Top cover of a pool robot, lifted out with the dirt basket beneath it; 10,000 a year. Datum: floor, 131 behind the front axle; x left, y rear, z up (mm).
1. Closes a body opening 220 wide, y -139 to 66 (between x ±79 only from y -130). The body's top rises from z 258 at y -117 to 281 at y 30, with a hand recess in front (x ±72, to y -135).
2. A basket collar meets it at z 232, on a rim at x ±90, y -112 to 40; four 3.5 mm screws at x ±78, y -28 and 27, faces at z 255.
3. A handle turns 90 degrees about y -35, z 264, arms at x 95 to 105.5. Its pins have 4.6 tips, 6 shanks and two 1.6 keys. Folded, its cross bar lies at y 27 to 63. The lid stops it upright.
4. Clears body pegs at y -35 (3.8 wide, z 245 to 250, from x 102.5 out) and an 88 x 74 oval nozzle at y 82. A tray in each front corner of the opening, its top rising from z 222 at y -118 to 234 at y -62, has a slot for the lid's edge there (x 104.3 to 108.7).
5. Lifts 40 N. Air escapes. Sun, chlorine.

Sun and chlorine point to ASA, injection moulded. The top is a 2.4 mm skin that follows the body's form and overlaps the opening's edge.

Two walls hang under it. The inner one, 1.8 mm thick at its foot, runs down to z 232 and meets the collar, so it forms the upper part of the dirt chamber; four bosses beside it share the 40 N at 10 N each. Draft thickens this wall to 2.4 to 3 mm where it joins the 2.4 mm top, so a sink line is likely over it; the top needs a grained face to hide it. The outer skirt guides the lid into the opening with about 2 mm of play a side, which falls to 0.75 mm as its lower edge enters the slots in the corner trays, and has a slot for each body peg.

Each handle pin spans from an ear to the skirt, so it is held at both ends; keyways in the skirt stop it turning. Slots in the top let the arms lie sunk and swing, and their front ends stop the handle upright. The cross bar has a sunk bed, and the rear edge is cut round the nozzle. Four 3.5 mm holes let air out.

The model, in FreeCAD:

```python
"""Lid."""

import FreeCAD as App
import Part
from FreeCAD import Vector
from math import acos, radians, sin, sqrt, tan

DRAFT = 0.7
LEAN = tan(radians(DRAFT))
SHUT = tan(radians(3.5))  # the lean of an edge along which the halves of a mould shut on each other
PILOT = 2.7
BOSS = 7.0
SIDES = (1, -1)
PROFILE = [  # y, z of the middle, and the crease beside it
    ((-181, 100), (124, -165, 100)),
    ((-180, 124), (123.5, -164.5, 123)),
    ((-178, 149), (123, -163.5, 147)),
    ((-174, 175), (122.5, -161, 171)),
    ((-166, 202), (122, -155.5, 196)),
    ((-153, 227), (121, -144, 220)),
    ((-137, 245), (120, -129, 238)),
    ((-117, 258), (119, -111, 250)),
    ((-77, 272), (118, -74, 264)),
    ((-18, 280), (117.5, -17, 272)),
    ((30, 281), (117.5, 30, 273)),
    ((72, 279), (117, 70, 271)),
    ((113, 270), (112, 109, 263)),
    ((144, 253), (107, 137, 248)),
    ((160, 228), (104, 150, 226)),
    ((165, 198), (103, 153, 198)),
    ((167, 155), (103, 154, 155)),
    ((169, 100), (103, 155, 100)),
]
RECESS_X = 72
RECESS_Y = -135
OPENING = (110.2, -139, 66, 22)  # half width, front, rear, corner
RIM_Z = 245
LID_TOP, LID_UNDER, LID_X, LID_REAR, LID_EDGE = -2.6, -0.2, 115.5, 70, 1.2  # the first two as insets of the skin
VENTS, VENT_D = [(s * x, y) for x, y in ((60, -115.5), (84.5, 16)) for s in SIDES], 3.5
LID_BOX, LID_BOX_Z, LID_BOX_R, LID_ROOT = (89.8, -112, 40.3), 232, 3, 0.8
SKIRT_X, SKIRT_T, SKIRT_FOOT, SKIRT_SLOPE = 108.5, 1.35, (-117, 223.5), 6  # its lower edge passes this y, z and rises to the rear
SKIRT_END = [(-22, 230), (-14, 237), (-5, 280)]  # y, z of its rear edge
NOTCH_Y, NOTCH_R = -127.6, 25.9  # the skirt under the front notch
STEP_X, STEP_BACK, STEP_Z, STEP_TOP, STEP_SLOPE = 52, 2.8, 229, 244, 62  # its stepped ledge; the pocket over it ends under the lid's edge
PIVOT = (-35, 264)
PIVOT_D = 6
KNUCKLE_R = 13
PIVOT_TIP = 4.6
PIVOT_KEY = 1.6
ARM_IN = 95
ARM_OUT = 105.5
HANDLE_UNDER = -0.8
ARM_BEND, ARM_END = -17, 19  # y from which the arms draw together, and at which their walls have run out
CROSS_BAR = ([(93, 27), (46, 32), (0, 36)], [(102, 48), (58, 54), (0, 63)])  # its front and its rear edge
BOW_X = 44  # half width of the handle's arch
STOP_H = 16.5
PEG_H = 5
PEG_W = 3.8
PUMP_Y = 82
HOOD = (PUMP_Y, 44, 37)  # y, half width, half length
POSTS, POST_Z = [(s * 78, y) for y in (-28, 27) for s in SIDES], 255


def both(points):
    """A half outline from the middle outward and back, completed by its mirror image."""
    return [*points, *[(-p[0], *p[1:]) for p in reversed(points) if p[0]]]


def outline(corners, z, grow=0):
    """A closed wire around corners (x, y, radius), given counterclockwise, and grown outward."""
    points = [Vector(x, y, z) for x, y, _ in corners]
    ways = [(b - a).normalize() for a, b in zip(points, points[1:] + points[:1])]
    bends = []
    for k, point in enumerate(points):
        before, after, r = ways[k - 1], ways[k], corners[k][2]
        turn, along = before.cross(after).z, before.dot(after)
        corner = point + Vector(before.y + after.y, -before.x - after.x, 0) * (grow / (1 + along))
        if not r:
            bends.append((corner, None, corner))
            continue
        r += grow if turn > 0 else -grow
        reach = r * abs(turn) / (1 + along)
        middle = corner + (after - before).normalize() * (r / sqrt((1 + along) / 2) - r)
        bends.append((corner - before * reach, middle, corner + after * reach))
    edges = []
    for (start, middle, end), following in zip(bends, bends[1:] + bends[:1]):
        if middle:
            edges.append(Part.Arc(start, middle, end).toShape())
        if (following[0] - end).Length > 1e-6:
            edges.append(Part.makeLine(end, following[0]))
    return Part.Wire(edges)


def prism(corners, z, amount, taper=DRAFT, grow=0):
    """An outline drawn out upward; it narrows by the taper."""
    foot = outline(corners, z, grow)
    if not taper:
        return Part.Face(foot).extrude(Vector(0, 0, amount))
    return Part.makeLoft([foot, outline(corners, z + amount, grow - amount * tan(radians(taper)))], True, True)


def drafted(x0, x1, y0, y1, z0, z1, r=0, flare=-1):
    """A block with the given plan at z0, which narrows (flare -1) or widens (1) toward z1 by the draft."""
    return prism([(x0, y0, r), (x1, y0, r), (x1, y1, r), (x0, y1, r)], z0, z1 - z0, -flare * DRAFT)


def block(x0, x1, y0, y1, z0, z1):
    return Part.makeBox(x1 - x0, y1 - y0, z1 - z0, Vector(x0, y0, z0))


def turned(*profile):
    """A profile of (radius, z) turned about z."""
    points = [Vector(r, 0, z) for r, z in profile]
    return Part.Face(Part.makePolygon(points + points[:1])).revolve(Vector(0, 0, 0), Vector(0, 0, 1), 360)


def pilot(at, depth, d=PILOT):
    """The hole for a thread-forming screw, with its lead-in and draft."""
    return turned((0, 0), (d / 2 + 0.4, 0), (d / 2 + 0.06, 0.5),
        *[(d / 2 + 0.06 - 0.01 * min(z, 12), z) for z in sorted({min(depth, 12), depth})], (0, depth)).translated(Vector(*at))


def skin(inset):
    """The space under the body's crowned band from front to rear, or under the same band `inset` further in."""
    steps = [0.0]
    for a, b in zip(PROFILE, PROFILE[1:]):
        steps.append(steps[-1] + (Vector(*a[1]) - Vector(*b[1])).Length)
    middles, creases = [], []
    for k, (middle, crease) in enumerate(PROFILE):
        way = (Vector(0, *PROFILE[min(k + 1, len(PROFILE) - 1)][0]) - Vector(0, *PROFILE[max(k - 1, 0)][0])).normalize()
        inward = Vector(0, way.z, -way.y * (0 < k < len(PROFILE) - 1))
        middles.append(Vector(0, *middle) + inward * inset)
        creases.append(Vector(*crease) + inward * inset - Vector(0.4 * inset, 0, 0))

    def ring(points, side=1):
        points = [Vector(side * p.x, p.y, p.z) for p in points]
        curve = Part.BSplineCurve()
        curve.interpolate(Points=points, Parameters=steps)
        return Part.Wire([curve.toShape(), Part.makeLine(points[-1], points[0])])

    loft = Part.makeLoft([ring(creases, -1), ring(middles), ring(creases)], False, False, False, 8)
    band = max(loft.Faces, key=lambda f: f.BoundBox.ZMax)
    return band.extrude(Vector(0, 0, -100))


def oval(grow, z0, z1, flare=0):
    """The nozzle's plan, grown outward at z0, which widens (flare 1) or narrows (-1) toward z1 by the draft."""
    y, a, b = HOOD
    return Part.makeLoft([Part.Wire(Part.Ellipse(Vector(0, y, z), a + g, b + g).toShape())
        for z, g in ((z0, grow), (z1, grow + flare * LEAN * abs(z1 - z0)))], True, True)


def handle_plan(grow):
    """The handle seen from above: two arms that widen toward their pivots, and a nearly straight cross bar."""
    (front, rear), nose = CROSS_BAR, PIVOT[0] - KNUCKLE_R - 1

    def bow(a, b):
        """The corner whose rounding is the arc from a over b to the other side."""
        h = b[1] - a[1]
        r = (a[0] ** 2 + h ** 2) / (2 * h)
        return (0, a[1] + a[0] ** 2 / (r - h), r)

    half = [bow(*front[1:]), (*front[1], 0), (*front[0], 10), (ARM_IN, ARM_BEND, 0), (ARM_IN, nose, 0),
        (ARM_OUT, nose, 0), (ARM_OUT, ARM_BEND, 0), (*rear[0], 10), (*rear[1], 0), bow(*rear[1:])]
    return Part.Face(outline(both(half), RIM_Z - 7).makeOffset2D(grow, 2).Wires[0])


def lid_pin_holes():
    """For each pivot pin: a hole through the ear for its tip, and one through the skirt with two keyways."""
    tip, r, start = PIVOT_TIP / 2 + 0.05, PIVOT_D / 2 + 0.05, ARM_IN - 3.5
    hole = turned((0, start), (tip, start), (tip, ARM_IN), (r, ARM_IN + 1), (r, 190), (0, 190))
    hole = hole.fuse(block(-PIVOT_KEY / 2 - 0.1, PIVOT_KEY / 2 + 0.1, -r - 0.8, r + 0.8, ARM_OUT, 190))
    return [hole.transformed(App.Placement(Vector(0, *PIVOT), App.Rotation(Vector(0, 1, 0), s * 90)).toMatrix()) for s in SIDES]


def handle_bed(grow):
    """Where the handle's flat parts lie sunk in the lid."""
    return handle_plan(grow).extrude(Vector(0, 0, 60)).cut(block(grow - BOW_X - 1, BOW_X + 1 - grow, 0, 100, 230, 300))


def skirt_form(inset):
    """The skirt's outside, or its inside: it follows the sides, the two front corners and the notch between them."""
    x, front, z = SKIRT_X - 0.7, OPENING[1] + 2, 214
    bend = acos(1 - (NOTCH_Y - front) / (NOTCH_R + 6))  # where the notch's corner runs into the rounding beside it
    half = [
        (STEP_X + 3 + NOTCH_R * tan(bend / 2), NOTCH_Y, NOTCH_R),
        (STEP_X + 3 + (NOTCH_R + 6) * sin(bend) - 6 * tan(bend / 2), front, 6),
        (x, front, OPENING[3] - 2),
        (x, front + 200, 0),
    ]
    return prism(both(half), z, 76, DRAFT if inset else -DRAFT, -inset)


def skirt_step(wall=0):
    """The pocket over the ledge in the skirt's front, or the wall behind it, which goes on up to the lid's top."""
    wires = []
    for depth in (-2, STEP_BACK):
        x, y, foot = STEP_X + wall - SHUT * depth, NOTCH_Y + depth + wall, STEP_Z + depth * tan(radians(STEP_SLOPE)) - 0.4 * wall
        top, lean = (285, 0.6) if wall else (STEP_TOP - SHUT * depth, 0)
        points = [Vector(-x, y, foot), Vector(x, y, foot), Vector(x + lean, y + lean, top), Vector(-x - lean, y + lean, top)]
        wires.append(Part.makePolygon(points + points[:1]))
    return Part.makeLoft(wires, True, True)


def lid_skirt():
    foot = App.Placement(Vector(0, *SKIRT_FOOT), App.Rotation(Vector(1, 0, 0), SKIRT_SLOPE))
    skirt = skirt_form(0)
    skirt = skirt.cut(skirt_form(SKIRT_T - 0.2).cut(skirt_step(SKIRT_T)))
    skirt = skirt.cut(skirt_step())
    skirt = skirt.cut(block(-150, 150, -60, 240, -60, 0).transformed(foot.toMatrix()))
    low, bend, high = SKIRT_END
    end = [(low[0], 200, 0), (90, 200, 0), (90, 300, 0), (high[0], 300, 0), (*high, 0), (*bend, 12), (*low, 0)]
    # the way for the body's peg
    y, w, h = PIVOT[0], PEG_W / 2 + 2, RIM_Z + PEG_H + 2 - SKIRT_FOOT[1]
    z0, z1, top = SKIRT_FOOT[1] - h, SKIRT_FOOT[1] + h, w - 2 * h * LEAN
    way = [(y - w, z0, 0), (y + w, z0, 0), (y + top, z1, 0), (y - top, z1, 0)]
    across = App.Placement(Vector(0, 0, 0), App.Rotation(Vector(1, 1, 1), 120)).toMatrix()  # x, y to y, z
    for corners in (end, way):
        skirt = skirt.cut(prism(corners, -SKIRT_X - 1, 2 * (SKIRT_X + 1), 0).transformed(across))
    return skirt


def arm_slots():
    """The slots in the lid's top that the handle's arms lie and swing in; their front ends are the handle's stops."""
    inner, outer = [(x + (at[0] - x) * (ARM_END - ARM_BEND) / (at[1] - ARM_BEND)) for x, at in ((ARM_IN, CROSS_BAR[0][0]), (ARM_OUT, CROSS_BAR[1][0]))]
    plan = [(ARM_IN - 0.3, PIVOT[0] - STOP_H), (ARM_OUT + 0.3, PIVOT[0] - STOP_H), (ARM_OUT + 0.3, ARM_BEND), (outer + 0.4, ARM_END), (inner - 0.4, ARM_END),
        (ARM_IN - 0.3, ARM_BEND)]
    return [prism([(s * x, y, 0) for x, y in plan], PIVOT[1], 26, 0) for s in SIDES]


def add_wall(body, wall):
    """The body with a wall added, and the edges along which they meet rounded."""
    body, edges = body.fuse(wall), Part.makeCompound(wall.Edges)
    root = []
    for e in body.Edges:
        middle = Part.Vertex(e.valueAt((e.FirstParameter + e.LastParameter) / 2))
        if wall.distToShape(middle)[0] < 0.01 < edges.distToShape(middle)[0]:
            root.append(e)
    return body.makeFillet(LID_ROOT, root)


x, front, rear = LID_BOX
plan = both([(RECESS_X - 6, RECESS_Y, 16), (RECESS_X + 1, -148, 2), (LID_X + 0.6, -138, 23), (LID_X + 0.6, LID_REAR, 2)])
box = drafted(-x, x, front, rear, LID_BOX_Z, 290, LID_BOX_R, flare=1)
box = box.cut(drafted(-x + 1.8, x - 1.8, front + 1.8, rear - 1.8, LID_BOX_Z, 290, 2))

under = [Part.makeCone(BOSS / 2, BOSS / 2 + LEAN * 35, 35, Vector(*at, POST_Z)) for at in POSTS]
under += [drafted(*sorted((s * (ARM_IN - 2.4), s * (ARM_IN - 0.5))), PIVOT[0] - 6, PIVOT[0] + 6, PIVOT[1] - 6, 290, flare=1) for s in SIDES]
under = Part.makeCompound(under).common(skin(LID_UNDER - 0.4))

lid = skin(LID_TOP).common(prism(plan, 215, 90))
lid = lid.makeFillet(LID_EDGE, max(lid.Faces, key=lambda f: f.CenterOfMass.z).Edges)
lid = lid.cut(skin(LID_UNDER))
for wall in (box, lid_skirt()):
    lid = add_wall(lid, wall.common(skin(LID_UNDER - 0.4)))
lid = lid.cut(oval(1, 270, 290, 1))

bed = handle_bed(2.4).common(skin(LID_UNDER - 1)).cut(skin(1.2))
bed = bed.cut(oval(4, 255, 305)).cut(block(-120, 120, -100, ARM_END - 3, 200, 300))
lid = lid.fuse(bed).fuse(under)
lid = lid.cut(handle_bed(0.6).cut(skin(HANDLE_UNDER + 0.2)).cut(block(-120, 120, -100, ARM_END - 1, 200, 300)))
lid = lid.cut(arm_slots() + [Part.makeCylinder(VENT_D / 2, 45, Vector(*at, 245)) for at in VENTS])
lid = lid.cut([pilot((*at, POST_Z), 19) for at in POSTS] + lid_pin_holes())

result = lid
Part.show(result)
```
